Inside the cheek of a robot's wrist, an idler gear passes torque between two others. It runs on a ball bearing, and that bearing needs a fixed axle. Take z = 0 at the floor of the gear room.

- Floor: 11 mm thick, with a 15.0 mm hole through it.
- Bearing: 15 mm bore, 13 wide, its inner ring from z = 6 to 19. The ring stands still.
- A loose spacer fills the space from the bearing to the cover.
- Cover: its inner face is at z = 23, with a 12.0 mm blind hole, 8 deep, in line with the floor's. The cover comes off for service, and the axle should then stay put.
- Load: 1.7 kN across the axle in normal work and 4.3 kN at peak, from either side.
- The room holds grease. 300 axles a year.

Held only in the floor, the axle would be a cantilever with 4.3 kN × 12.5 mm at its root, about 160 MPa on 15 mm, and the gear would tilt. The cover offers a second support, so I use it. As a beam on both ends the stud would see about 100 MPa. But it has 0.02 mm of play on each side in the cover, and even at peak its own bending takes up only about 0.01 mm of that. So I reckon with the full 160 MPa. Tempered 42CrMo4 yields only at 750 MPa or so, but the load comes from either side, and at the edge of a press fit this steel lasts only up to about 180 MPa to and fro (some 500 MPa in plain bending, over a notch factor of about 2.7). Normal work, at 64 MPa, stays far below that, and the peak just below. The cover is there to limit the lean: 0.02 mm at its hole is about 0.01 mm over the bearing's width, so the gear stays square enough.

It is turned from 42CrMo4 in four steps. The first, 15.03 mm, is pressed into the floor and keeps the stud there when the cover comes off. A 20 mm collar, 6 long, sits on the floor and carries the inner ring at its height. The journal is 14.99 mm: the ring stands still under its load, so a sliding fit is enough and the bearing comes off without a puller.

The last step, 11.96 mm, slips into the cover. It ends 0.5 mm short of the hole's bottom, and the journal 0.2 mm short of the cover, so the cover closes on its own face.

The model, in CadQuery:

```python
"""Idler stud. It stands along z, with the floor of the gear room at z = 82."""

import cadquery as cq

SLIP = 0.04
PRESS = 0.03
BEARING_FIT = 0.01
LEAD_IN = 0.5
BEARINGS = {"6302": (15, 42, 13)}
FORK = dict(cheek=71, floor=82, far=105, gears=87, stud=12, stud_long=8)

start = FORK["cheek"] + 0.5
collar_end = FORK["gears"] + 1
seat_end = FORK["far"] - 0.2
end = FORK["far"] + FORK["stud_long"] - 0.5


def step(d, start, end, corners):
    """One step of the shaft, with a lead-in on its outer corners."""
    return (
        cq.Workplane("XY", origin=(0, 0, start))
        .circle(d / 2)
        .extrude(end - start)
        .faces(corners)
        .edges()
        .chamfer(LEAD_IN)
    )


stud = (
    step(15 + PRESS, start, FORK["floor"], "<Z")
    .union(step(20, FORK["floor"], collar_end, "|Z"))
    .union(step(BEARINGS["6302"][0] - BEARING_FIT, collar_end, seat_end, ">Z"))
    .union(step(FORK["stud"] - SLIP, seat_end, end, ">Z"))
)

result = stud
```
